This piece closes a servo motor's drive end and hangs the motor on its machine. Distances run rearward from the flange face.

Machine: spigot 130 j6, 3.5 high; four M10 bolts on a 165 circle at 45°, heads behind, washers up to 24 across. Housing: face at 58, 142 square, R18 corners, bore 136 H7, 6.5 deep, with a 1.5 mm O-ring. Four M6 tie rods on that circle end at 39.5 and take nuts. A 4 mm dowel stands 4 out of the housing, 32 to the right of the axis, seen from the machine, and 65.8 below it.

Inside: a 52 x 15 bearing from 15 to 30, held from behind by a 76 mm cap with a 2.4 mm nose that enters the bearing's seat, and four M5 threads on a 62 circle; a 30 x 40 x 7 shaft seal from 4.5 to 11.5. Coil heads, 123 across, reach forward to 41.5.

The bearing brings 1,140 N, the motor 40 Nm. Expect splash and 113 °C. Yearly need: 5,000.

Bolts and tie rods share one circle, so the piece is a flange and an ear plate with a narrower neck between. A washer reaches in to 82.5 - 12 = 70.5 mm from the axis. The neck is an octagon of 68.5 mm to its flats, which leaves 2 mm.

The flange is 10 mm thick and the ear plate 11, heavy for a pressure die, so I use gravity die casting in A356. Four slides form the neck. The flange's corners are milled flat behind for the bolts.

A 4 mm web with twelve 2.2 mm ribs in the front recess carries the bearing's load out to the flange. Bearing seat, seal seat and register all open to the rear, so they can be turned from one side and run true. The cap's screws pass through four lobes beside the bearing, from the front, on seats for sealing washers.

The part in CadQuery (millimetres):

```python
"""Front shield. z = 0 is the flange face and z points forward, to the machine, so places behind that face are negative; y is up.

Names that end in _x are places along z."""

import math
import cadquery as cq

body_w, body_r = 142, 18
ear_x = -47
housing_x = -58
front_stock = 1
lead_in, edge_break = 0.5, 0.5
clear = {3: 3.4, 4: 4.5, 5: 5.5, 6: 6.6}  # clearance holes
flange_w, flange_r, flange_t = 141, 8, 10
bolt_circle, bolt_hole = 165, 11  # the circle is that of IEC 60072 FF165; the hole clears M10
spigot_d, spigot_h = 130, 3.5  # IEC 60072 FF165, j6
bolt_seat_from, bolt_seat_h = 70.5, 5  # the flange's corners are milled flat behind, for M10 heads and washers to 24 across
neck_w, neck_r, neck_rib_w, neck_fillet, ear_round = 137, 2, 4, 1.5, 0.8
recess_d, recess_depth, web_t = 124.4, 16, 4
hub_d, hub_x, hub_bore = 48, -2.5, 32
hub_edge = 0.4  # what facing leaves of the hub's cast chamfer
rib_count, rib_t, rib_x = 12, 2.2, -3
boss_d, boss_x, boss_end_x = 72, -12, -32
cap_circle, cap_screw = 62, 5
spot_d = 10
spot_x = boss_x - 1
register_d, register_l, register_wall, register_play = 136, 6, 4, 0.08  # H7/f7
groove_d = 133.6
groove_w = 2
groove_at = 2
bearing_d = 52
front_bearing_x = -15
seal_d = 40
seal_x = -4.5
cap_d = 76
rod_d = 6
rod_at = bolt_circle / 2 / math.sqrt(2)
rod_sink_d = 8.4
dowel_at = (32, -65.8)
dowel_hole = 4.1
dowel_hole_l = 5


def corners(x, y):
    return [(x, y), (-x, y), (-x, -y), (x, -y)]


def placed(places, tool):
    """A copy of the tool at each of the places."""
    return places.eachpoint(lambda place: tool.val().moved(place), True)


def half_section(points):
    """The outline (radius, z) of a round feature; a third number rounds that corner."""
    sketch = cq.Sketch().polygon([p[:2] for p in points + points[:1]])
    for r, z, radius in [p for p in points if len(p) == 3]:
        sketch = sketch.reset().vertices(cq.selectors.NearestToPointSelector((r, z, 0))).fillet(radius)
    return cq.Workplane("XZ").placeSketch(sketch.reset())


def sunk_hole(d, depth, sink_d):
    """A drilled hole from z = 0 down, with its countersink and the drill's point."""
    return half_section([(0, 0), (sink_d / 2, 0), (d / 2, (d - sink_d) / 2), (d / 2, -depth), (0, -depth - d / 2 * math.tan(math.radians(20)))]).revolve()


def rib_outline(r, top_t, top_z, root_z):
    """The drafted section of a radial rib that starts at radius r."""
    root_t = top_t + 2 * abs(top_z - root_z) * math.tan(math.radians(3))
    return (
        cq.Workplane("YZ", origin=(r, 0, 0))
        .polyline([(-top_t / 2, top_z), (top_t / 2, top_z), (root_t / 2, root_z), (-root_t / 2, root_z)])
        .close()
    )


def radial_rib(r0, r1, top_t, top_z, root_z):
    return rib_outline(r0, top_t, top_z, root_z).extrude(r1 - r0)


def register_cut(face_z, way):
    """What the lathe takes from a shield's joint face and register, which points along way."""
    r, z = (register_d - register_play) / 2, lambda depth: face_z + way * depth
    return half_section([(110, z(0)), (r, z(0)), (r, z(groove_at)), (groove_d / 2, z(groove_at)), (groove_d / 2, z(groove_at + groove_w)), (r, z(groove_at + groove_w)),
                         (r, z(register_l - lead_in)), (r - lead_in, z(register_l)), (r - register_wall - 1, z(register_l)), (r - register_wall - 1, z(register_l + 2)), (110, z(register_l + 2))]).revolve()


def front_casting():
    rear, tip, web = housing_x - front_stock, housing_x - register_l - front_stock, -recess_depth - web_t
    inner, seat, end = register_d / 2 - register_wall, bearing_d / 2, boss_end_x - front_stock
    quarters = cq.Workplane("XY").polarArray(0, 0, 360, 4)

    shield = (
        cq.Workplane("XY", origin=(0, 0, front_stock))
        .placeSketch(cq.Sketch().rect(flange_w, flange_w).vertices().fillet(flange_r))
        .extrude(-front_stock - flange_t - 2)
    )
    shield = shield.union(
        cq.Workplane("XY", origin=(0, 0, rear))
        .placeSketch(cq.Sketch().rect(body_w, body_w).vertices().fillet(body_r))
        .extrude(ear_x + 1 - rear)
    )
    # the faces on both sides of the neck are drafted for the slides; the nut seats stay flat
    shield = shield.cut(
        half_section([(0, -flange_t - 1.7), (60, -flange_t - 1.3), (100, -flange_t - 0.1), (100, ear_x), (76.5, ear_x, 20), (60, ear_x + 0.5), (0, ear_x + 1)]).revolve()
    )
    shield = (
        shield.faces()
        .filter(lambda f: f.Center().z < ear_x and abs(f.normalAt().z) < 0.01)
        .edges()
        .filter(lambda e: min(v.Z for v in e.Vertices()) > ear_x - 0.1)
        .fillet(ear_round)
    )
    neck = cq.Sketch().regularPolygon(neck_w / 2 / math.cos(math.pi / 8), 8, 22.5).vertices().fillet(neck_r)
    shield = shield.union(
        cq.Workplane("XY", origin=(0, 0, -flange_t + 1))
        .placeSketch(neck)
        .extrude(ear_x + flange_t - 2)
    )
    shield = (
        shield.faces()
        .filter(lambda f: ear_x + 5 < f.Center().z < -flange_t - 5)
        .edges()
        .filter(lambda e: abs(e.startPoint().z - e.endPoint().z) < 1)
        .fillet(neck_fillet)
    )
    neck_rib = (
        cq.Workplane("XZ")
        .polyline([(inner + 2, -flange_t + 1), (flange_w / 2, -flange_t + 1), (flange_w / 2, -flange_t - 1.5), (body_w / 2, ear_x), (body_w / 2, ear_x - 1), (inner + 2, ear_x - 1)])
        .close()
        .extrude(neck_rib_w / 2, both=True)
    )
    shield = shield.union(placed(quarters, neck_rib))
    # spigot and register
    shield = shield.union(half_section([(0, 0), (spigot_d / 2 + front_stock + 0.2, 0), (spigot_d / 2 + front_stock, spigot_h + front_stock), (0, spigot_h + front_stock)]).revolve())
    shield = shield.union(half_section([(0, housing_x), (register_d / 2 + front_stock + 0.3, housing_x), (register_d / 2 + front_stock, tip), (0, tip)]).revolve())
    # recess round the hub
    shield = shield.cut(
        half_section([(0, 5), (recess_d / 2 + 0.08, 5), (recess_d / 2 - 1, -recess_depth, 2.5), (boss_d / 2 + 3, -recess_depth, 2), (boss_d / 2, boss_x, 1),
                      (hub_d / 2 + 0.5, boss_x, 1.5), (hub_d / 2, hub_x - hub_edge), (hub_d / 2 - hub_edge - front_stock, hub_x + front_stock), (0, hub_x + front_stock)]).revolve()
    )
    shield = shield.union(
        placed(
            cq.Workplane("XY").polarArray(0, 180 / rib_count, 360, rib_count),
            radial_rib(hub_d / 2 - 1, recess_d / 2 + 0.5, rib_t, rib_x, -recess_depth - 1),
        )
    )
    # room for the coil heads, bearing boss with four screw lobes, stiffening ribs
    shield = shield.cut(
        half_section([(0, tip - 1), (inner + 0.2, tip - 1), (inner - 1, web, 3), (seat + 5.5, web, 2), (seat + 4.8, end), (0, end)]).revolve()
    )
    lobe = cq.Workplane(obj=cq.Solid.makeCone(5.5, 6.2, web + 1 - end))
    shield = shield.union(placed(cq.Workplane("XY", origin=(0, 0, end)).polarArray(cap_circle / 2, 0, 360, 4), lobe))
    shield = shield.union(placed(quarters, radial_rib(cap_circle / 2 + 4, inner + 1, 2.5, web - 8, web + 1)))
    return shield.cut(
        half_section([(0, end - 1), (seat - 1, end - 1), (seat - 1.7, front_bearing_x - front_stock, 1.5), (seal_d / 2 - 1, front_bearing_x - front_stock), (seal_d / 2 - 1.6, seal_x - front_stock, 1.5),
                      (hub_bore / 2 - 1, seal_x - front_stock), (hub_bore / 2 - 1.3, 0), (0, 0)]).revolve()
    )


spigot, seat = spigot_d / 2, bearing_d / 2
shield = front_casting()
# flange face and spigot
shield = shield.cut(
    half_section([(110, 0), (spigot, 0), (spigot, spigot_h - lead_in), (spigot - lead_in, spigot_h), (spigot - 5, spigot_h), (spigot - 5, 6), (110, 6)]).revolve()
)
shield = shield.cut(register_cut(housing_x, -1))
# bearing seat, seal seat and hub face
shield = shield.cut(
    half_section([(0, boss_end_x - 2), (cap_d / 2 + 1, boss_end_x - 2), (cap_d / 2 + 1, boss_end_x), (seat + lead_in, boss_end_x), (seat, boss_end_x + lead_in), (seat, front_bearing_x),
                  (seal_d / 2 + lead_in, front_bearing_x), (seal_d / 2, front_bearing_x + lead_in), (seal_d / 2, seal_x), (hub_bore / 2, seal_x), (hub_bore / 2, hub_x),
                  (hub_d / 2 + 1, hub_x), (hub_d / 2 + 1, 0), (0, 0)]).revolve()
)
# broken edges of the flange face and the joint face
for z in (0, housing_x):
    face = shield.faces("|Z").filter(lambda f: abs(f.Center().z - z) < 0.01).val()
    shield = shield.newObject(face.outerWire().Edges()).chamfer(edge_break)
# mounting holes, and the flat seats of their bolts
shield = shield.cut(
    placed(cq.Workplane("XY").pushPoints(corners(rod_at, rod_at)), sunk_hole(bolt_hole, flange_t + 2, bolt_hole + 2 * edge_break))
)
shield = shield.cut(
    cq.Workplane("XY", origin=(0, 0, -flange_t - bolt_seat_h))
    .polarArray(bolt_seat_from, 45, 360, 4)
    .box(40, flange_w, bolt_seat_h, centered=(False, True, False), combine=False)
)
# the seats' rims and holes are deburred from behind
shield = (
    shield.faces("|Z")
    .filter(lambda f: abs(f.Center().z + flange_t) < 0.01)
    .edges()
    .filter(lambda e: e.positionAt(0.5).Length > bolt_seat_from + 3)
    .chamfer(edge_break)
)
# holes for the tie rods and the dowel
rod_hole = sunk_hole(clear[rod_d], ear_x - housing_x + 1, rod_sink_d).rotate((0, 0, 0), (1, 0, 0), 180)
shield = shield.cut(placed(cq.Workplane("XY", origin=(0, 0, housing_x)).pushPoints(corners(rod_at, rod_at)), rod_hole))
shield = shield.cut(
    sunk_hole(dowel_hole, dowel_hole_l, dowel_hole + 2 * lead_in)
    .rotate((0, 0, 0), (1, 0, 0), 180)
    .translate((*dowel_at, housing_x))
)
shield = shield.cut(
    cq.Workplane("XY", origin=(0, 0, boss_x + 1))
    .polarArray(cap_circle / 2, 0, 360, 4)
    .circle(clear[cap_screw] / 2)
    .extrude(boss_end_x)
)
shield = shield.cut(
    cq.Workplane("XY", origin=(0, 0, spot_x))
    .polarArray(cap_circle / 2, 0, 360, 4)
    .circle(spot_d / 2)
    .extrude(2)
)

result = shield
```
